- A marking field on the fan cowl of a motor, added after painting and testing. It is supplied blank.
- Cowl: painted plastic, 139 mm outside diameter at its front edge, narrowing by 1° a side toward the rear. The side is straight for 44 mm, then rounds off.
- Free area round the cowl, seen from the front with 0° on the right and 90° at the top: the supply cable passes below 21°, and a screw head starts at 87°.
- It must be readable from above and from the right, and stay down through splashes, dust and wiping at 5 to 40 °C.
- 10,000 a year.

The label must lie on a curve and stay there, so it is thin: 0.2 mm self-adhesive polyester film, which water doesn't soften. Bent to the cowl's radius of 69 mm, its surface stretches by only 0.1 / 69 = 0.14%, so it hardly pulls at the glue.

It is a plain rectangle, cut on a steel-rule die and rolled to the cowl. It covers 46° of the 66° between cable and screw head, which makes it about 56 mm long. Its 27 mm width stays on the straight part of the side, because film would crease on the rounded corner.

The cowl tapers by 1°, so over 27 mm its radius changes by 0.47 mm. The two long edges then differ by only 0.4 mm in arc, which the film can take up without being cut as a curved strip.

The model, in build123d:

```python
"""Cowl label, drawn from 0° to 46° with z toward the front.

On the cowl it is turned 35° further, to lie from 35° to 81°, and its middle (z = 0) is 15 mm behind the cowl's front edge.
"""

import math
from build123d import *

COWL_Y = 179.5
COWL_R = 69.5
COWL_DRAFT = 1
COWL_LABEL = (58, 46)  # middle and sweep in degrees
COWL_LABEL_Y, COWL_LABEL_W, LABEL_T = 194.5, 27, 0.2
OUTWARD = (Align.MIN, Align.CENTER)


def slope(angle):
    return math.tan(math.radians(angle))


COWL_LABEL_R = COWL_R - (COWL_LABEL_Y - COWL_Y) * slope(COWL_DRAFT)

with BuildPart() as label:
    with BuildSketch(Plane.XZ), Locations((COWL_LABEL_R, 0)):
        Rectangle(LABEL_T, COWL_LABEL_W, align=OUTWARD)
    revolve(axis=Axis.Z, revolution_arc=COWL_LABEL[1])

result = label.part
```
